- Body of a laser scan head on a robot: joins mirror unit, lens and beam inlet.
- Datum: beam inlet centre on the back face; x toward the lens, y into the case, z up.
- Carrier behind, at y = 0: 18 mm beam hole; 6 mm dowels at x = −63 and −21, z = 0; M5 screws at (−63, ±22), (−29, ±22).
- Lens ring on the face x = 25, centred at y = 57, z = −14: beam opening 46 x 32 mm, four M3 on 33 mm radius, at −15°, 60°, 120° and 195° from y toward z.
- Flat cable through the face x = −98: slot 11 x 52 mm at y = 11, z = 17. Its grommet's lip adds 1.2 mm all round.
- Scanner unit, from below: x −58 to 16, y 41 to 121, z −34 to 40, but beyond y = 115 only to x = 11; its leads loop up to about z = 60.
- Flat floor and lid, each held by M4 screws.
- Dusty shop. 400 a year.

Floor and lid close the two ends, so everything between can have one section. The case is sawn 108 mm long from a 6063 extrusion, 123 x 130 mm outside, then milled, drilled and painted.

Most walls are 4 mm. The back wall is 7 mm where the head hangs, so the M5 threads are 7 mm long instead of 4. Ribs in the section give the M4 screws metal at both ends. Three stand in corners. The fourth is moved to y = 24, because the cable slot and its grommet take up that corner.

The inside leaves the scanner unit free on all sides, and 14 mm above its leads. The lens opening is milled to 46 x 32 mm, wider across because that deflection starts at the farther mirror. The face with the cable slot has a panel sunk by 1 mm, with two blanks for sockets.

CAD program (build123d, mm):

```python
"""Head case. The brief's datum lies at x = 545, y = 35, z = 0 here; the axes point the same way."""

import math
from typing import NamedTuple
from build123d import *

class Bolts(NamedTuple):
    """A set of screws. The heads point along way and bear at seat; the tapped piece begins at face."""
    m: int
    length: int
    way: str
    seat: float
    face: float
    points: tuple
    standard: str = "ISO4762"


def polar(radius, angle, centre=(0, 0)):
    return centre[0] + radius * math.cos(math.radians(angle)), centre[1] + radius * math.sin(math.radians(angle))


def mirrored(*points):
    """The points, and their mirror images across the first coordinate's axis."""
    return (*points, *((u, -v, *r) for u, v, *r in reversed(points)))


def rectangle(u0, u1, v0, v1, radius=0):
    return (u0, v0, radius), (u1, v0, radius), (u1, v1, radius), (u0, v1, radius)


GASKET_GAP = 0.8
PITCH = {3: 0.5, 4: 0.7, 5: 0.8, 6: 1, 8: 1.25, 10: 1.5, 12: 1.75, 16: 2, 20: 2.5}
DOWEL = (6, 16)
HEAD_DOWELS = ((482, 0), (524, 0))
RIBBON_Y = 46
RIBBON_Z = 17
MIRROR_X = 545
FOLD_POCKETS = ((rectangle(432, 528, 12, 31, 6.5), 16.5), (rectangle(432, 528, -35, -12, 6.5), 16.5), (rectangle(432, 528, -35, 31, 6.5), -12))  # outline, floor
HEAD_X, HEAD_Y, HEAD_Z, HEAD_WALL = (447, 570), (35, 165), (-34, 74), 4
HEAD_BACK = 7
HEAD_WINDOW = (46, 32)
RIBBON_SLOT = (11, 52)
HEAD_PANEL, HEAD_BLANKS = rectangle(66, 132, -10, 58, 4), ((76, 24), (122, 24))  # sunk 1 mm, with two blanks for sockets sunk 1 mm more
HEAD_CORNERS = ((HEAD_X[0] + 6, HEAD_Y[0] + 24), (HEAD_X[0] + 6, HEAD_Y[1] - 6), (HEAD_X[1] - 6, HEAD_Y[0] + 6), (HEAD_X[1] - 6, HEAD_Y[1] - 6))
HEAD_BOLTS = (Bolts(4, 12, "-Z", HEAD_Z[0] - 4, HEAD_Z[0], HEAD_CORNERS, "ISO7380"), Bolts(4, 12, "+Z", HEAD_Z[1] + GASKET_GAP + 3, HEAD_Z[1], HEAD_CORNERS, "ISO7380"))
HEAD_MOUNT_BOLTS = Bolts(5, 25, "-Y", FOLD_POCKETS[0][1], HEAD_Y[0], mirrored((482, 22), (516, 22)))
LENS_AT = (92, -14)
LENS_RING_BOLTS = Bolts(3, 8, "+Z", 4, 0, tuple(polar(33, angle) for angle in (-15, 60, 120, 195)))
WAYS = {"+X": (1, 0, 0), "-X": (-1, 0, 0), "+Y": (0, 1, 0), "-Y": (0, -1, 0), "+Z": (0, 0, 1), "-Z": (0, 0, -1)}
CUT = Mode.SUBTRACT


def point(axis, along, at=(0, 0)):
    return Vector({"X": (along, at[0], at[1]), "Y": (at[0], along, at[1]), "Z": (at[0], at[1], along)}[axis[-1]])


def spot(way, along=0, at=(0, 0)):
    """The place whose z points along way."""
    return Plane(point(way, along, at), x_dir=(0, 1, 0) if way[-1] == "X" else (1, 0, 0), z_dir=WAYS[way]).location


def outline(corners, axis="Z", along=0):
    """A face across the axis, with its corners rounded."""
    tips, ends = [point(axis, along, c) for c in corners], []
    for k, (tip, corner) in enumerate(zip(tips, corners)):
        if len(corner) < 3 or not corner[2]:
            ends.append((tip,))
            continue
        back, on = (tips[k - 1] - tip).normalized(), (tips[(k + 1) % len(tips)] - tip).normalized()
        half = math.radians(back.get_angle(on)) / 2
        leg = corner[2] / math.tan(half)
        ends.append((tip + back * leg, tip + (back + on).normalized() * corner[2] * (1 / math.sin(half) - 1), tip + on * leg))
    edges = []
    for this, following in zip(ends, ends[1:] + ends[:1]):
        if len(this) == 3:
            edges.append(Edge.make_three_point_arc(*this))
        edges.append(Edge.make_line(this[-1], following[0]))
    return Face(Wire(edges))


def prism(corners, axis, start, end, mode=Mode.ADD, place=Location()):
    way = (place * Pos(point(axis, 1))).position - place.position
    return extrude(place * outline(corners, axis, start), end - start, dir=way, mode=mode)


def rods(diameter, axis, start, end, places=((0, 0),), mode=Mode.ADD):
    discs = [spot("+" + axis, start, at) * Face(Wire.make_circle(diameter / 2)) for at in places]
    return extrude(discs, end - start, dir=point(axis, 1), mode=mode)


def turned_at(profile, places, mode=Mode.ADD):
    """A profile of (radius, z), revolved about the z of each place."""
    solid = Solid.revolve(outline(profile, "Y"), 360, Axis.Z)
    return add([place * solid for place in places], mode=mode)


def thread_depth(bolts):
    return bolts.length - abs(bolts.seat - bolts.face) + 1.5 * PITCH[bolts.m]


def tapped_holes(bolts, through=0, place=Location()):
    """Threads at the major diameter: through a wall of that thickness, or blind, with the tap drill's run-out."""
    r, core, depth = bolts.m / 2, (bolts.m - PITCH[bolts.m]) / 2, thread_depth(bolts)
    drilled = depth + 2 * PITCH[bolts.m]
    end = ((r, -through), (0, -through)) if through else ((r, -depth), (core, -depth), (core, -drilled), (0, -drilled - core * math.tan(math.radians(20))))
    turned_at(((0, 0), (r, 0), *end), [place * spot(bolts.way, bolts.face, at) for at in bolts.points], CUT)


def around(at, size, radius=0):
    return rectangle(at[0] - size[0] / 2, at[0] + size[0] / 2, at[1] - size[1] / 2, at[1] + size[1] / 2, radius)


def head_room():
    """The inside of the scan head's profile, which keeps a rib for each lid screw, and a thicker wall for the screws that carry it."""
    (x0, x1), (y0, y1), w, rib = HEAD_X, HEAD_Y, HEAD_WALL, 11
    return ((x0 + w, y0 + w, 1), (x0 + 28, y0 + w, 1), (x0 + 28, y0 + HEAD_BACK, 1), (x1 - rib, y0 + HEAD_BACK, 1), (x1 - rib, y0 + rib, 2), (x1 - w, y0 + rib, 1),
            (x1 - w, y1 - rib, 1), (x1 - rib, y1 - rib, 2), (x1 - rib, y1 - w, 1), (x0 + rib, y1 - w, 1), (x0 + rib, y1 - rib, 2), (x0 + w, y1 - rib, 1),
            (x0 + w, y0 + 29, 1), (x0 + rib, y0 + 29, 2), (x0 + rib, y0 + 19, 2), (x0 + w, y0 + 19, 1))


with BuildPart() as part:
    prism(rectangle(*HEAD_X, *HEAD_Y, 2), "Z", *HEAD_Z)
    prism(head_room(), "Z", *HEAD_Z, CUT)
    rods(18, "Y", HEAD_Y[0], HEAD_Y[0] + HEAD_BACK, [(MIRROR_X, 0)], CUT)
    prism(around(LENS_AT, HEAD_WINDOW, 4), "X", HEAD_X[1] - HEAD_WALL, HEAD_X[1], CUT)
    prism(around((RIBBON_Y, RIBBON_Z), RIBBON_SLOT, 4), "X", HEAD_X[0], HEAD_X[0] + HEAD_WALL, CUT)
    prism(HEAD_PANEL, "X", HEAD_X[0], HEAD_X[0] + 1, CUT)
    for at in HEAD_BLANKS:
        prism(around(at, (9, 52), 4), "X", HEAD_X[0], HEAD_X[0] + 2, CUT)
    rods(DOWEL[0], "Y", HEAD_Y[0], HEAD_Y[0] + HEAD_BACK, HEAD_DOWELS, CUT)
    for bolts in HEAD_BOLTS:
        tapped_holes(bolts)
    tapped_holes(HEAD_MOUNT_BOLTS, HEAD_BACK)
    tapped_holes(LENS_RING_BOLTS, HEAD_WALL, spot("+X", HEAD_X[1], LENS_AT))

result = part.part
```
